- It presses down on the upper strand of a drive chain in a pallet shuttle and takes up the slack as the chain wears.
- It must suit two chains: 08B (12.7 mm pitch, 7.75 mm between the inner plates) and 10B (15.875 mm pitch, 9.65 mm). The link plates stand above the rollers by 1.6 mm in 08B and 2.3 mm in 10B.
- It hangs on two steel posts with 14 mm bodies and 8 mm pins 6 mm long, 28 mm apart and level with each other. A screw head holds it on each pin.
- The 08B chains run at up to 0.9 m/s and reverse, so the shoe can lie on a tight strand with 880 N.
- Greasy chain, -30 to 45 degrees C. Fitters replace it on site.
- 1,200 a year.

A shoe that rubs on the link plates would wear along two narrow edges, so this one runs on the rollers, between the plates. At 6 mm thick it has 1.75 mm of total play in the narrower chain, and the same piece serves both sizes.

Acetal slides on steel with little grease and is cheap to replace. A flat profile needs only laser cutting from sheet.

The shoe is 56 mm long and 19 mm high. Its running edge is an arc of 80 mm radius, which rises 5 mm toward the ends, and the corners are rounded by 4 mm, so that the rollers enter without a knock.

Two 8.2 mm holes lie 11 mm above the crown. That leaves more than 5 mm of acetal below them. The shoe must be changed after about 1 mm of wear, before the link plates reach the posts' thicker bodies. On the 10B chain 14 mm bodies wouldn't allow that much: where the strand bends round the shoe, the rollers pass 2.6 mm from them and the plates take up 2.3 mm of this, which leaves 0.3 mm. The posts' designer is therefore asked to turn the bodies down to 12 mm, which leaves 1.3 mm. The 8 mm pins stay, and so do the shoe's holes: 1 mm higher, they would gain as much, but on a new 10B chain the posts' screws would meet the top of the slots in their bracket. At 880 N each pin presses with 440 N on 8 x 6 mm, or 9 MPa.

The model, in FreeCAD:

```python
"""Chain shoe. Pushed down on a chain's upper strand until the slack is gone; its crown lies on y = 0."""

import math

import FreeCAD as App
import Part
from FreeCAD import Vector

SHOE, SHOE_R, SHOE_POSTS, SHOE_POST_Z = (56, 19, 6), 80, 28, 11  # it runs on the rollers, between the link plates
SHOE_PIN_D = 8

length, high, thick = SHOE
side = SHOE_R - math.sqrt(SHOE_R**2 - (length / 2) ** 2)  # height of the crown's ends
left, right = Vector(-length / 2, side, 0), Vector(length / 2, side, 0)
crown = Part.Arc(left, Vector(0, 0, 0), right).toShape()
back = Part.makePolygon([right, Vector(length / 2, high, 0), Vector(-length / 2, high, 0), left])
shoe = Part.Face(Part.Wire([crown] + back.Edges)).extrude(Vector(0, 0, thick))
shoe = shoe.makeFillet(4, [e for e in shoe.Edges if e.BoundBox.ZLength > thick / 2])

for x in (-SHOE_POSTS / 2, SHOE_POSTS / 2):
    shoe = shoe.cut(Part.makeCylinder(SHOE_PIN_D / 2 + 0.1, thick + 2, Vector(x, SHOE_POST_Z, -1)))

result = shoe
Part.show(result)
```
